- Loosens sand from the pool floor under a suction robot as it rolls to and fro.
- Datum: centre of the robot's flat underside, which rides 12 mm above the pool floor; x runs across the travel.
- Four screw bosses on the line y = 0, at x = ±45 and ±95 mm, for 2.9 mm screws with 5.5 mm heads.
- Free room: wheels limit it to x = ±120 mm, drain flaps to y = ±19 mm.
- Play in the wheel bearings lets the underside sink by 0.15 mm. The brush must still carry no weight, since the robot presses on the floor with only about 5 N and is pushed by under 2 N.
- Travels both ways, in chlorinated water, over tile and liner.
- 50,000 a year.

With under 2 N to push the robot, a brush that rubs could stop it. The bristles therefore end 0.5 mm above the floor, which leaves 0.35 mm once the bearings have settled. They stir up leaves and coarse grains; finer sand is left to the suction.

Strip and bristles are one TPE moulding, soft enough for a liner. A strip with set-in tufts would need a second process.

The base is 210 x 12 x 3 mm, with 3.3 mm holes over the four bosses. The bristles are 8.5 mm long and taper from 1.4 to about 1 mm, so that they pull out of the core. They stand in two rows 6.8 mm apart, at 5 mm pitch. The rows are staggered by half a pitch, so one covers the other's gaps in both directions of travel. Bristles are left out round the screws to clear their heads.

CAD program (build123d, mm):

```python
"""Brush. Its bristles skim the floor and sweep the grains; they carry no weight, even when the axles have taken up their play.

Here z = 0 is the pool floor, and the brief's datum on the robot's underside lies at z = FLOOR_Z; the bristles point down."""

from math import radians, tan
from build123d import *

DRAFT = 1
SIDES = (1, -1)
CUT = Mode.SUBTRACT
CLEAR_D = 3.3
FLOOR_Z = 12
BRUSH_L, BRUSH_W, BRUSH_T, BRUSH_SCREWS_X, BRISTLE_PITCH, BRUSH_GAP = 210, 12, 3, (-95, -45, 45, 95), 5, 0.5


def slope(angle):
    return tan(radians(angle))


def peg(d, z0, z1, draft=DRAFT):
    """A round boss or hole, d across at z0, that narrows toward z1 (or widens, with a negative draft)."""
    far = d - 2 * abs(z1 - z0) * slope(draft)
    base = Plane((0, 0, z0), x_dir=(1, 0, 0), z_dir=(0, 0, z1 - z0))
    return Solid.make_cone(d / 2, far / 2, abs(z1 - z0), base) if draft else Solid.make_cylinder(d / 2, abs(z1 - z0), base)


def slab(width, length, radius, z0, z1, draft=DRAFT):
    """A block with round corners that has its size at z0 and narrows toward z1 (or widens, with a negative draft)."""
    if draft < 0:
        grow = abs(z1 - z0) * slope(-draft)
        return slab(width + 2 * grow, length + 2 * grow, radius and radius + grow, z1, z0, -draft)
    with BuildPart() as block:
        with BuildSketch(Plane((0, 0, z0), x_dir=(1, 0, 0), z_dir=(0, 0, z1 - z0))):
            RectangleRounded(width, length, radius) if radius else Rectangle(width, length)
        extrude(amount=abs(z1 - z0), taper=draft)
    return block.part


with BuildPart() as brush:
    add(slab(BRUSH_L, BRUSH_W, 3, FLOOR_Z, FLOOR_Z - BRUSH_T))
    tufts = [(x + row * BRISTLE_PITCH / 4, row * 3.4) for row in SIDES for x in range(-100, 101, BRISTLE_PITCH)]
    with Locations([p for p in tufts if min(abs(p[0] - x) for x in BRUSH_SCREWS_X) > 3]):
        add(peg(1.4, FLOOR_Z - BRUSH_T, BRUSH_GAP, 1.5))
    with Locations([(x, 0) for x in BRUSH_SCREWS_X]):
        add(peg(CLEAR_D, FLOOR_Z, FLOOR_Z - BRUSH_T, 0), mode=CUT)

result = brush.part
```
